- Keeps a mains circuit board, with a 390 V bus, from arcing to the earthed steel case round it.
- Datum: outer lower corner of the case at the fan end; x along, y across (0 to 100), z up.
- Steel floor: top at z 0.76. Steel sides: they reach in to y 2.2 and 97.8.
- Board: x 33 to 209, y 4 to 96, underside z 5; soldered leads hang 1.5 below it.
- Six posts, 5.4 diameter, rise from the floor to the board at (38, 9), (38, 91), (204, 9), (204, 91), (152, 32.5), (148.5, 91).
- Insulation under the cover: lower face z 39.24.
- Ends: fan parts up to x 30, steel flanges from x 210.
- It goes in from above, before the board. Flame-retardant.

Lead ends stand 2.7 mm over bare steel, and a bent lead or a solder spike uses that up. A solid sheet between them does not depend on workmanship.

I use one piece of flame-retardant polycarbonate film, 0.5 thick. It is cut on a steel-rule die and folded up hot along both sides into a trough, so there is no seam at the lower edges.

The trough is 94 wide outside. That leaves 0.8 to the steel sides and 0.5 to the board's edges. It runs from x 31 to 209.5, past the board at both ends and just short of the flanges. The sides rise to z 39.0, 0.25 below the cover's insulation, so they do not buckle when the case is closed.

Six holes of 6.0 drop over the posts with 0.3 all round. Posts and board hold the film in place, so it needs no adhesive.

CAD program (FreeCAD, mm):

```python
"""Liner."""

import FreeCAD as App
import Part
from FreeCAD import Vector

W = 100
H = 40.5
T = 0.76
FIT = 0.25  # where stiff edges meet across a bend
WALL_H = H - T
POSTS = [(x, y) for x in (38, 204) for y in (9, 91)] + [(152, 32.5), (148.5, 91)]  # corners, and each side of the main transformer
POST_D = 5.4
LINER_T, LINER_R, LINER_X, LINER_Y, LINER_HOLE = 0.5, 1, (31, 209.5), 3, POST_D + 0.6
ROOF_Z = WALL_H - LINER_T
LINER_H = ROOF_Z - FIT

length = LINER_X[1] - LINER_X[0]


def rounded_box(y, z, radius):
    """Box up to LINER_H, with its two long bottom edges rounded."""
    box = Part.makeBox(length, W - 2 * y, LINER_H - z, Vector(LINER_X[0], y, z))
    edges = [
        e for e in box.Edges
        if all(abs(v.Z - z) < 1e-6 for v in e.Vertexes)
        and abs(e.Vertexes[0].Y - e.Vertexes[1].Y) < 1e-6
    ]
    return box.makeFillet(radius, edges)


inside = rounded_box(LINER_Y + LINER_T, T + LINER_T, LINER_R)

liner = rounded_box(LINER_Y, T, LINER_R + LINER_T).cut(inside)
for x, y in POSTS:
    liner = liner.cut(Part.makeCylinder(LINER_HOLE / 2, LINER_H, Vector(x, y, 0)))

result = liner
Part.show(result)
```
